This cover encloses the live plugs under a servo motor and anchors the 7 mm power lead, which may be tugged by hand. From its centre, with heights down from its rim, the lead leaves at (-8, 0) through a grommet for an 8.5 mm hole in a 1.8 mm wall, and a brass ferrule on it, its 1 mm flange starting at 4.4 mm, has two 2.2 x 6.5 mm thread-forming screws 7 mm either side across the motor. Plugs and wires reach 10.4 mm below the rim and the room inside must be about 29 x 28 mm; two M2.5 x 12 screws at (-3.5, ±12) enter threads in the motor, the rim sits on foam to be squeezed to 0.5 mm, splashes occur, and 5,000 are made a year.

Live contacts ask for an insulating, flame-retardant shell, and the shape has bosses and pockets, so it is moulded in PBT-GF30 V0.

A 33 x 32 mm rim with 1.8 mm walls gives the room. The height of 12.5 mm leaves 10.7 mm inside, just clear of the wires. The sides taper and the rear slopes in toward the bottom.

Two bosses meet the ferrule's flange at 5.4 mm. They stand on the outlet's bottom wall and join the walls of the screw recesses, so a pull on the lead goes into the shell and not the grommet. Their 1.75 mm pilots are 6 mm deep, which holds the whole length of screw beyond the flange.

The mounting screws sit in side recesses, walled off from the room, with their heads at 7.5 mm. That leaves 12 - 7.5 - 0.5 = 4 mm of thread in the motor. A 5 mm collar, 0.5 mm high, round each screw meets the motor and sets the foam's squeeze.

The part in CadQuery (millimetres):

```python
"""Power outlet, drawn upside down: z = 0 is the rim, and z runs down from it as mounted."""

from math import radians, tan
import cadquery as cq

DRAFT = 1.5
LEAD_IN = 0.5
CLEARANCE = {2.5: 2.9, 3: 3.5, 4: 4.5, 6: 6.6}
GASKET = 0.5
STOP_D = 5
FERRULE_FLANGE = (9.6, 1)
EAR_AT = 7
ANCHOR_SCREW = 2.2
ANCHOR_BOSS_D = 4.4
ANCHOR_PILOT = (1.75, 6)
OUTLET_FERRULE_Z = 4.4
OUTLET_SIZE = (33, 32, 12.5)
OUTLET_CROWN = (-14.5, 8, 26, 6)
OUTLET_WALL = 1.8
OUTLET_SCREW = 2.5
OUTLET_SCREW_AT = (-3.5, 12)
OUTLET_SEAT = 7.5
OUTLET_NOTCH = 6
POWER_LEAD_AT, POWER_GROMMET_D = (-8, 0), 8.5
OUTLET_SCREW_POINTS = [(OUTLET_SCREW_AT[0], side * OUTLET_SCREW_AT[1]) for side in (-1, 1)]
ANCHOR_SEAT = OUTLET_FERRULE_Z + FERRULE_FLANGE[1]


def lean(height, angle=DRAFT):
    return height * tan(radians(angle))


def oblong(x0, x1, y0, y1, radius):
    return (
        cq.Sketch()
        .push([((x0 + x1) / 2, (y0 + y1) / 2)])
        .rect(x1 - x0, y1 - y0)
        .reset()
        .vertices()
        .fillet(radius)
    )


def gasket_stops(size):
    """Collars on the rim's motor side, round the screws"""
    inner, outer, draw = CLEARANCE[size] / 2, STOP_D / 2, lean(GASKET, 3)
    return (
        cq.Workplane("XZ", origin=(*OUTLET_SCREW_AT, 0))
        .polyline([(inner, 0), (outer, 0), (outer - draw, -GASKET), (inner + draw, -GASKET)])
        .close()
        .revolve(360, (0, 0), (0, 1))
        .mirror("XZ", union=True)
    )


def anchor_bosses(height, tie):
    """Two bosses behind the ferrule, each drawn out by tie to join the wall"""
    half = ANCHOR_BOSS_D / 2
    x, y = POWER_LEAD_AT
    return (
        cq.Workplane("XY", origin=(0, 0, ANCHOR_SEAT))
        .placeSketch(oblong(x - half, x + half, y + EAR_AT - half, y + EAR_AT + half + tie, half - 0.1))
        .extrude(height, taper=-0.6)
        .mirror("XZ", union=True)
    )


def anchor_pilots():
    """Holes for the thread-forming screws"""
    d, depth = ANCHOR_PILOT
    x, y = POWER_LEAD_AT
    return (
        cq.Workplane("XZ", origin=(x, y + EAR_AT, ANCHOR_SEAT))
        .polyline([(0, 0), (ANCHOR_SCREW / 2, 0), (d / 2, LEAD_IN), (d / 2, depth), (0, depth)])
        .close()
        .revolve(360, (0, 0), (0, 1))
        .mirror("XZ", union=True)
    )


def outlet_body(inset):
    """The power outlet's outside, or with inset its room."""
    length, width, height = OUTLET_SIZE
    front, rear, crown, waist = OUTLET_CROWN
    x, y, radius, draw = length / 2 - inset, width / 2 - inset, 3 - inset, lean(waist, 2)
    rim = oblong(-x, x, -y, y, radius)
    middle = oblong(draw - x, x - draw, draw - y, y - draw, radius)
    top = oblong(front + 0.8 * inset, rear - 0.4 * inset, 0.7 * inset - crown / 2, crown / 2 - 0.7 * inset, radius)
    return (
        cq.Workplane("XY")
        .placeSketch(
            rim,
            middle.moved(cq.Location(cq.Vector(0, 0, waist - inset / 2))),
            top.moved(cq.Location(cq.Vector(0, 0, height - inset))),
        )
        .loft(ruled=True)
    )


def outlet_recesses(width, z):
    """Recesses for both screws, with their true size at z, widening up to the crown"""
    x, y = OUTLET_SCREW_AT
    return (
        cq.Workplane("XY", origin=(0, 0, z))
        .placeSketch(oblong(x - width / 2, x + width / 2, y - width / 2, OUTLET_SIZE[1], width / 2 - 0.1))
        .extrude(OUTLET_SIZE[2] - z, taper=-DRAFT)
        .mirror("XZ", union=True)
    )


def outlet_room():
    return (
        outlet_body(OUTLET_WALL)
        .cut(outlet_recesses(OUTLET_NOTCH + 2.6, 0))
        .cut(anchor_bosses(OUTLET_SIZE[2], 2))
    )


outlet = (
    outlet_body(0)
    .cut(outlet_room())
    .cut(anchor_pilots())
    .cut(outlet_recesses(OUTLET_NOTCH, OUTLET_SEAT))
    .copyWorkplane(cq.Workplane("XY", origin=(0, 0, OUTLET_SIZE[2])))
    .pushPoints(OUTLET_SCREW_POINTS)
    .hole(CLEARANCE[OUTLET_SCREW])
    .moveTo(*POWER_LEAD_AT)
    .hole(POWER_GROMMET_D, 2 * OUTLET_WALL)
    .union(gasket_stops(OUTLET_SCREW))
)

result = outlet
```
